- Lets coolant into a radiator and gives its pressure cap something to seal on.
- Datum: the outer face of the radiator's aluminium tank. Its wall is 3 mm thick, with a hole of 36.1 mm. The joint is brazed.
- Cap: M42 x 2 inside thread, with a skirt that reaches 12 mm below the rim. One gasket, 30 to 39 mm across, seals on the rim. A valve seal, 16 to 26 mm across, presses on a seat 34 mm below that.
- When the valve lifts at 0.9 bar, coolant leaves by a side tube of 8 mm diameter, under a hose of 14 mm.
- Hot water and glycol.
- 1,500 a year.

All faces but the overflow's hole are round about one axis, so the neck is turned from aluminium bar in one piece. The alloy matches the tank and brazes with it.

A 36 mm spigot, 3 mm long, locates it in the tank's hole. The valve's seat lies 2 mm above the tank and the rim at 36, which gives the cap its 34 mm. The seat is bored to 22 mm, so the seal bears on a ring 2 mm wide. Above it the bore opens to 30 mm.

The outside thread runs 16 mm down from the rim. The overflow hole is centred at 11 mm: above the seat, so it stays dry until the valve lifts, and below the cap's skirt. The hose clears the tank by 4 mm.

The part in CadQuery (millimetres):

```python
"""Filler neck."""

import cadquery as cq

PLATE = 3
BARB = 8
BRAZE_GAP = 0.1
FILLER_SPIGOT = 36
FILLER_THREAD = (42, 2, 16)
FILLER_HIGH = 36
FILLER_BORE = 30
FILLER_SEAT = (2, 22)
OVERFLOW_Z = 11

neck = (
    cq.Workplane("XY")
    .circle(FILLER_THREAD[0] / 2)
    .extrude(FILLER_HIGH)
    .faces(">Z")
    .edges()
    .chamfer(1.5)
)

spigot = cq.Workplane("XY").circle(FILLER_SPIGOT / 2).extrude(-PLATE)

neck = (
    neck.union(spigot)
    .faces(">Z")
    .workplane(origin=(0, 0, FILLER_HIGH))
    .cboreHole(FILLER_SEAT[1], FILLER_BORE, FILLER_HIGH - FILLER_SEAT[0])
)

overflow = (
    cq.Workplane("XZ", origin=(0, 0, OVERFLOW_Z))
    .circle((BARB + BRAZE_GAP) / 2)
    .extrude(FILLER_BORE)
)

result = neck.cut(overflow)
```
